All supplies enter a robot's base through one plate, which closes a window of 252 x 112 mm in cast iron. Measured from the window's centre, seen from outside with x to the left and y down, the base has M6 threads at (±136, ±64) and (±136, 0), and a 1 mm gasket lies between. The plate carries a power connector at (74, 34) that needs an 86 x 35 mm opening and M4 screws on 103 x 32 mm; a signal connector at (−84, 34), 66 x 35 mm with M4 on 83 x 32 mm; an M14x1 air union at (−10, 47); an M6 earth screw at (−36, 47); and a board hatch at (0, −28), with boards 242 x 46 mm passing through and M4 screws on 170 x 61 mm. It must stand the pull of heavy plugs, in dust. We need 300 a year.

Everything screws into the plate itself, so nobody has to hold nuts behind it in a cramped base. That decides the thickness: 6 mm gives the M4 screws one and a half diameters of thread, and the M6 earth screw one.

Mild steel S235 takes these threads well, stays flat on its gasket when heavy plugs are pulled, and makes a sound earth contact under zinc plating. Aluminium would be lighter, but weight on the base costs nothing in motion.

The outline is 288 × 144 mm, which overlaps the window by 18 mm at the ends and 16 mm above and below, with six 6.6 mm holes in that border. The hatch's opening is 248 × 50 mm, so the boards pass with 3 mm to spare at each end and 2 mm above and below. Between it and the connectors a web of 19.5 mm remains, which carries the hatch's lower screws.

It is a flat piece: laser-cut, tumbled, tapped and plated, without a bend.

The part in build123d (millimetres):

```python
"""Connector plate."""

from typing import NamedTuple
from build123d import *

STOCK = 4
LEAD_IN = 0.8
PITCH = {3: 0.5, 4: 0.7, 5: 0.8, 6: 1, 8: 1.25, 10: 1.5, 12: 1.75, 16: 2, 20: 2.5}  # ISO 261
CLEARANCE = {3: 3.4, 4: 4.5, 5: 5.5, 6: 6.6, 8: 9, 10: 11, 12: 13.5, 16: 17.5, 20: 22}  # ISO 273


def facing(way, x=0, y=0, z=0):
    """The plane through a point that looks along "+x", "-y" and so on."""
    normal = [int(way[0] + "1") * (way[1] == axis) for axis in "xyz"]
    return Plane((x, y, z), x_dir=(0, -1, 0) if way[1] == "x" else (1, 0, 0), z_dir=normal)


def moved(plane, x=0, y=0, turn=0):
    return Plane(plane.location * Pos(x, y) * Rot(0, 0, turn))


def corners(width, height):
    return [(sx * width / 2, sy * height / 2) for sx, sy in ((1, 1), (-1, 1), (-1, -1), (1, -1))]


def pair(pitch):
    return [(-pitch / 2, 0), (pitch / 2, 0)]


class Holes(NamedTuple):
    """Holes that enter at a plane, whose normal points out of the metal."""
    plane: Plane
    points: list
    d: float
    depth: float
    pitch: float = 0  # tapped
    drilled: float = 0  # depth of the tap drill
    sink: tuple = ()  # counterbore or spot face above the plane: diameter, height
    reamed: bool = False
    pointed: bool = False  # ends in the drill's cone


class Seat(NamedTuple):
    """A stepped bore. A step of depth 0 is the machined face round it."""
    plane: Plane
    steps: list
    above: float = 2 * STOCK


class Flat(NamedTuple):
    """A milled rectangular face."""
    plane: Plane
    width: float
    height: float
    above: float = 2 * STOCK
    corner: float = 10


def tapped(plane, points, m, depth, sink=()):
    return Holes(plane, points, m, depth, PITCH[m], depth + 2 * PITCH[m], sink)


PANEL = facing("+x", 298, 0, 124)  # the connector plate's seat
PANEL_SIZE = (288, 144)
PANEL_THICKNESS = 6
PANEL_HOLES = tapped(PANEL, corners(272, 128) + pair(272), 6, 12)


class Socket(NamedTuple):
    """A heavy-duty bulkhead housing of the B series."""
    name: str
    kind: str
    at: tuple
    pitch: float  # of its screws, lengthwise

    @property
    def screws(self):
        return corners(self.pitch, 32)

    @property
    def cutout(self):
        return self.pitch - 17, 35


POWER_SOCKET = Socket("Power socket", "16B with two levers, modular: 9 crimp contacts of 40 A and 16 of 10 A, 500 V, leading earth contact", (74, 34), 103)
SIGNAL_SOCKET = Socket("Signal socket", "10B with two levers, 42 crimp contacts, 250 V 10 A", (-84, 34), 83)
SOCKETS = {"power": POWER_SOCKET, "signal": SIGNAL_SOCKET}
AIR_INLET_AT = (-10, 47)
AIR_THREAD = (14, 1)
EARTH_STUD_AT = (-36, 47)
HATCH_AT = (0, -28)
HATCH_OPENING = (248, 50)
HATCH_SCREWS = corners(170, 61)


def polygon(points, plane=Plane.XY, corner=0):
    face = Face(Wire.make_polygon(points))
    return plane * (face.fillet_2d(corner, face.vertices()) if corner else face)


def half_section(points, frame=Plane.XY, corner=0):
    """Radius and height about a frame's z, ready to revolve; corners off the axis may be rounded."""
    face = Face(Wire.make_polygon(points))
    if corner:
        face = face.fillet_2d(corner, [v for v in face.vertices() if v.X > 0])
    return frame.location * (Plane.XZ * face)


def axis_of(frame):
    return Axis(frame.origin, frame.z_dir)


def block(limits, corner, plane=Plane.XY):
    x0, x1, y0, y1 = limits
    return polygon([(x0, y0), (x1, y0), (x1, y1), (x0, y1)], plane, corner)


def centred(size, corner=0, plane=Plane.XY):
    return block((-size[0] / 2, size[0] / 2, -size[1] / 2, size[1] / 2), corner, plane)


def seat_outline(seat):
    points, top = [(0, seat.above + 1)], seat.above + 1
    for d, depth, fit in seat.steps:
        mouth = min(top, 0)
        points += [(d / 2 + LEAD_IN, top), (d / 2 + LEAD_IN, mouth), (d / 2, mouth - LEAD_IN)] if fit else [(d / 2, top)]
        points.append((d / 2, -depth))
        top = -depth
    return [*dict.fromkeys(points), (0, top)]


def hole_outline(h):
    points = [(0, h.sink[1]), (h.sink[0] / 2, h.sink[1]), (h.sink[0] / 2, 0)] if h.sink else [(0, 0)]
    points += [(h.d / 2, 0), (h.d / 2, -h.depth)]
    if h.drilled > h.depth:
        points += [((h.d - h.pitch) / 2, -z) for z in (h.depth, h.drilled)]
    return [*points, (0, points[-1][1] - 0.3 * (h.d - h.pitch) * h.pointed)]


def machine(cuts):
    """Takes faces, seats and holes from the part that is being built."""
    for cut in cuts:
        if isinstance(cut, Flat):
            extrude(centred((cut.width, cut.height), cut.corner, cut.plane), cut.above + 1, dir=cut.plane.z_dir, mode=Mode.SUBTRACT)
        elif isinstance(cut, Seat):
            revolve(half_section(seat_outline(cut), cut.plane), axis_of(cut.plane), mode=Mode.SUBTRACT)
        else:
            hole = revolve(half_section(hole_outline(cut)), Axis.Z, mode=Mode.PRIVATE)
            with Locations(*(moved(cut.plane, *p) for p in cut.points)):
                add(hole, mode=Mode.SUBTRACT)


PANEL_THREADS = [tapped(moved(Plane.XY.offset(PANEL_THICKNESS), *at), points, 4, PANEL_THICKNESS)
                 for at, points in [(HATCH_AT, HATCH_SCREWS), *((s.at, s.screws) for s in SOCKETS.values())]]
PANEL_THREADS += [Holes(Plane.XY.offset(PANEL_THICKNESS), [AIR_INLET_AT], AIR_THREAD[0], PANEL_THICKNESS, AIR_THREAD[1], PANEL_THICKNESS),
                  tapped(Plane.XY.offset(PANEL_THICKNESS), [EARTH_STUD_AT], 6, PANEL_THICKNESS)]

with BuildPart() as plate:
    with BuildSketch():
        RectangleRounded(*PANEL_SIZE, 6)
        with Locations(*PANEL_HOLES.points):
            Circle(CLEARANCE[6] / 2, mode=Mode.SUBTRACT)
        for at, size in [(HATCH_AT, HATCH_OPENING), *((s.at, s.cutout) for s in SOCKETS.values())]:
            with Locations(at):
                RectangleRounded(*size, 2, mode=Mode.SUBTRACT)
    extrude(amount=PANEL_THICKNESS)
    machine(PANEL_THREADS)

result = plate.part
```
